Needed: 40,000 a year of the moving part that shuts a hydraulic line at 315 bar and is pushed open by a rod. Zero is the sealing edge of its seat; outward is positive.

- Seat: 8.3 mm bore, sharp edge at 0, flaring outward at 94 degrees, hardened.
- Guide: bore 11 H7 from 0.2 to 14.7, with four 5 mm oil windows centred at 3.2.
- Push rod, 5 mm, tip at -1.3 when idle. It must not hold the part open.
- Stop: a flat ring, 8.8 to 11 mm across, at 17.2. Lift 2 to 3 mm.
- Spring: 7.3 mm outside, 17 mm long when shut, far end at 23.2.
- Load pressure must reach the spring's room and help to shut the line.
- Forces: 1.7 kN onto the seat; 4.85 kN from rod to stop.
- Leakage under 5 drops a minute after a million openings.

Tightness comes from a line contact. A 90 degree cone in a 94 degree flare touches only the 8.3 mm edge. The cone runs from 6.7 to 9.6 mm, so the edge falls between its ends. Its nose then stands at -0.8, half a millimetre off the idle rod.

The part is turned from 16MnCr5 and case hardened for the rod's blows and the seat. The 10.97 h6 guide is ground first, then the cone while held on that guide, so the two run true.

A 7.6 mm pocket takes the spring, its floor 7 mm from the nose. From it a 3 mm hole runs on to meet a 2 mm cross hole in the 9.6 mm neck, between cone and guide. Load pressure enters there.

At 15.5 mm long the part lifts 2.5 mm before its skirt meets the stop. They touch on a ring from 8.8 to 10.4 mm, 24 mm2, which carries 4.85 kN at about 205 N/mm2.

The model, in CadQuery:

```python
"""Poppet: origin on its nose, 0.8 inward of the seat's edge when shut; z runs outward.

The _X values count from the valve's middle instead, which puts the seat's edge at 20.3.
"""

from math import radians, tan
import cadquery as cq

DRILL_POINT = 140
SHOULDER_X = 18.5
SPOT_X = 40.5
EDGE, ROOT_R = 0.3, 0.5  # edges and inside corners of the turned pieces
SEAT_D = 8.3
SEAT_LAND = 0.2
LIFT = 2.5
SPRING_POCKET = 7.6
SHANK_L = 14
STOP_DEPTH = 11
COLLAR_L = 2
GUIDE_D = 11
POPPET_D, POPPET_NOSE_D = GUIDE_D - 0.03, 6.7
POPPET_NECK_D, POPPET_NECK_L, POPPET_FLOOR = 9.6, 5, 7
VENT_D, VENT_END, SIDE_HOLE_D, SIDE_HOLE_Z = 3, 3, 2, 3.4  # load pressure into the spring room
STOP_X = SPOT_X - SHANK_L + STOP_DEPTH  # where the plug stops the poppet
SEAT_X = SHOULDER_X + COLLAR_L - SEAT_LAND
POPPET_X = SEAT_X - (SEAT_D - POPPET_NOSE_D) / 2
POPPET_L = STOP_X - LIFT - POPPET_X
CONE_L = (POPPET_NECK_D - POPPET_NOSE_D) / 2


def point_length(d):
    return d / 2 / tan(radians(DRILL_POINT / 2))


def drilled(d, depth):
    """A blind hole with the drill's point, from z = 0 downward."""
    return (
        cq.Workplane("XZ")
        .polyline([(0, 0), (0, -depth - point_length(d)), (d / 2, -depth), (d / 2, 0)])
        .close()
        .revolve(360, (0, 0, 0), (0, 1, 0))
    )


step_l = (POPPET_D - POPPET_NECK_D) / 2
poppet = (
    cq.Workplane("XZ")
    .polyline([(d / 2, z) for d, z in [
        (0, 0), (POPPET_NOSE_D, 0), (POPPET_NECK_D, CONE_L), (POPPET_NECK_D, POPPET_NECK_L),
        (POPPET_D, POPPET_NECK_L + step_l), (POPPET_D, POPPET_L - EDGE), (POPPET_D - 2 * EDGE, POPPET_L),
        (0, POPPET_L)]])
    .close()
    .revolve(360, (0, 0, 0), (0, 1, 0))
    .faces(">Z").workplane(origin=(0, 0, POPPET_L))
    .hole(SPRING_POCKET, POPPET_L - POPPET_FLOOR)
    .edges(cq.selectors.NearestToPointSelector((0, 0, POPPET_FLOOR)))
    .fillet(ROOT_R)
    .cut(drilled(VENT_D, POPPET_L - VENT_END).translate((0, 0, POPPET_L)))
)
side_hole = (
    cq.Workplane("YZ", origin=(0, 0, SIDE_HOLE_Z))
    .circle(SIDE_HOLE_D / 2)
    .extrude(POPPET_D / 2, both=True)
)

result = poppet.cut(side_hole)
```
